- Keeps a corrugated rubber sleeve centred on the second tail joint of a swimming robot, off the metal inside.
- Datum: the joint's vertical axis; heights from the hull's reference line.
- A wire hoop in the sleeve surrounds the ring. Inside, the hoop is 51 mm wide and runs from +28.5 to −34.5. It is a full oval, widest at height 0, with exponent 2.4 above and 2.8 below.
- On the axis stand two round heads. The upper is 5.5 mm across, from +18.9 to +21.9. The lower is 9.5 mm across, from −24.9 to −27.9.
- The upper head is a screw's, the lower a pin's. Both are put in from outside, after the ring.
- Between the heads lie the joint's two arms: the upper has its top at +18.9, the lower its underside at −24.5.
- The joint turns ±55°, and the ring should settle at about half its angle.
- The sleeve and its larger front hoops are drawn over the ring from behind.
- No drive load passes through it, only the sleeve's sideways pull and a hand's grip.
- Dry inside. Five a year.

The ring has to follow the bend halfway, so it can't be fixed to either link. It swivels on the two heads that the joint has on its axis anyway. Its hubs are bored 5.8 and 9.8 mm, 0.3 mm over the heads, with walls of 1.6 mm. A closed ring can't be slipped over both heads, so the bores run out through the band, and screw and pin go in through them.

The hoop gives the outline. I stay 0.3 mm inside it all round, which makes the ring 50.4 mm wide and 62.4 mm high. The band is 1.6 mm thick and 3.6 mm wide, narrow enough to sit under a single crest. Its outer edges are bevelled by 0.5 mm, so that hoops and rubber don't catch when the sleeve is drawn over.

An oval band with two hubs inside is awkward to machine and easy to print. It is made in PA12 powder, lying flat, and then tumbled smooth, because rubber slides over it. Holes in sintered PA12 can come out 0.3 mm small, which would take all the play on the heads, so both bores are then cleared with 5.8 and 9.8 mm drills.

CAD program (CadQuery, mm):

```python
"""Middle guide ring. x runs aft from the hull's nose tip, so the joint's axis stands at x = 281, y = 0; z = 0 is the hull's reference line."""

import math
import cadquery as cq

HULL = [(0, 1.5, -1.5, 1.5, 2, 2), (5, 6.5, -6.5, 4.5, 2, 2), (14, 12.5, -14.5, 8, 2, 2), (24, 17.5, -23, 11.5, 2, 2),
        (42, 24.5, -34.5, 18, 2, 2.1), (60, 29.5, -39, 24, 2.1, 2.3), (80, 33.5, -41.5, 28.5, 2.2, 2.4),
        (114, 37, -43, 34, 2.2, 2.5), (150, 37, -43, 37, 2.2, 2.5), (199, 35, -43, 38, 2.2, 2.4)]
SERVO_UP = 8.4
LARGE_DOWN, LOW_DOWN = 27.5, 16
COLLAR_H = 1
TAIL_X = 215
LINK = 66
JOINTS = [TAIL_X + k * LINK for k in range(3)]
TAIL_SERVOS = [(6, LARGE_DOWN), (3, LOW_DOWN), (3, LOW_DOWN)]  # height of the ears, depth of the case
FLOOR_T = 5
FLOOR_GAP = 0.5
ARM_T = 6
ARM_UNDER = SERVO_UP + COLLAR_H + 0.5
IDLER_GAP = 1
IDLER_ARM_T = 5
PIN_HEAD_D = 9.5
TAIL = [HULL[-1], (210, 32, -42, 36.5, 2.2, 2.6), (227, 30, -41, 35, 2.3, 2.8), (282, 28, -37, 31, 2.4, 2.8),
        (316, 26.5, -34, 28.5, 2.6, 2.9), (340, 24.5, -32.5, 27, 2.7, 3), (380, 21, -31, 25, 2.7, 3)]
SKIN_T = 1
HOOP_WIRE = 1.5
GUIDE_INSET, GUIDE_T, GUIDE_W, GUIDE_LEAD = SKIN_T + HOOP_WIRE + 0.35, 1.6, 3.6, 0.5
GUIDE_PLAY, GUIDE_HUB_WALL, SPLINE_SCREW_HEAD = 0.3, 1.6, 5.5


def row_at(rows, x):
    """The row at x, on smooth curves that pass through the given rows and never overshoot them."""
    rates = [[(v - u) / (b[0] - a[0]) for u, v in zip(a, b)] for a, b in zip(rows, rows[1:])]
    slopes = [rates[0], *([2 * p * q / (p + q) if p * q > 0 else 0 for p, q in zip(a, b)] for a, b in zip(rates, rates[1:])), rates[-1]]
    k = min(max(sum(r[0] <= x for r in rows) - 1, 0), len(rows) - 2)
    h = rows[k + 1][0] - rows[k][0]
    t = (x - rows[k][0]) / h
    return [(1 + 2 * t) * (1 - t) ** 2 * a + t * (1 - t) ** 2 * h * p + t * t * (3 - 2 * t) * b + t * t * (t - 1) * h * q
            for a, b, p, q in zip(rows[k], rows[k + 1], slopes[k], slopes[k + 1])]


def steps(first, last, count):
    return [first + (last - first) * k / count for k in range(count + 1)]


def section(x, half, belly, back, full_above, full_below):
    """The oval across the body at x, widest at z = 0."""
    edges = []
    for high, power in ((back, full_above), (belly, full_below)):
        fine = [cq.Vector(x, half * math.copysign(abs(math.cos(t)) ** (2 / power), math.cos(t)), high * abs(math.sin(t)) ** (2 / power))
                for t in steps(0, math.pi, 400)]
        run = [0]
        for a, b in zip(fine, fine[1:]):
            run.append(run[-1] + (b - a).Length)
        spots = [(sum(r <= s for r in run) - 1, s) for s in steps(0, run[-1], 12)[1:-1]]
        points = [cq.Vector(x, half, 0),
                  *(fine[i] + (fine[i + 1] - fine[i]) * ((s - run[i]) / (run[i + 1] - run[i])) for i, s in spots),
                  cq.Vector(x, -half, 0)]
        ways = [cq.Vector(0, 0, math.copysign(run[-1] / 12, way * high)) for way in (1, -1)]
        edges.append(cq.Edge.makeSpline(points, tangents=ways, parameters=list(range(13)), scale=False))
    return cq.Wire.assembleEdges(edges)


def shrunk(row, by):
    x, half, belly, back, *full = row
    return x, half - by, belly + by, back - by, *full


def floor_of(k):
    """Top and underside of the floor under tail servo k."""
    ears, down = TAIL_SERVOS[k]
    return ears - down - FLOOR_GAP, ears - down - FLOOR_GAP - FLOOR_T


def arm_of(k):
    """Underside of the top arm, and top and underside of the bottom arm, at joint k."""
    top = floor_of(k)[1] - IDLER_GAP
    return TAIL_SERVOS[k][0] + ARM_UNDER, top, top - IDLER_ARM_T


k = 1

x, reach = JOINTS[k], PIN_HEAD_D / 2 + GUIDE_HUB_WALL + 1


def band(*stations):
    wires = [section(x + along, *shrunk(row_at(TAIL, x), GUIDE_INSET + by)[1:]) for along, by in stations]
    return cq.Workplane(obj=cq.Solid.makeLoft(wires, True))


ring = band((-GUIDE_W / 2, GUIDE_LEAD), (GUIDE_LEAD - GUIDE_W / 2, 0), (GUIDE_W / 2 - GUIDE_LEAD, 0), (GUIDE_W / 2, GUIDE_LEAD))
ring = ring.cut(band((-GUIDE_W, GUIDE_T), (GUIDE_W, GUIDE_T)))
for z, head, way in ((TAIL_SERVOS[k][0] + ARM_UNDER + ARM_T, SPLINE_SCREW_HEAD, 1), (arm_of(k)[2], PIN_HEAD_D, -1)):
    face, bore = cq.Workplane("XY", origin=(x, 0, z + way * GUIDE_PLAY)), (head + GUIDE_PLAY) / 2
    hub = face.circle(bore + GUIDE_HUB_WALL).extrude(way * 20)
    ring = ring.union(hub.intersect(band((-reach, GUIDE_LEAD), (reach, GUIDE_LEAD + 0.5))))
    ring = ring.cut(face.circle(bore).extrude(way * 20))

result = ring
```
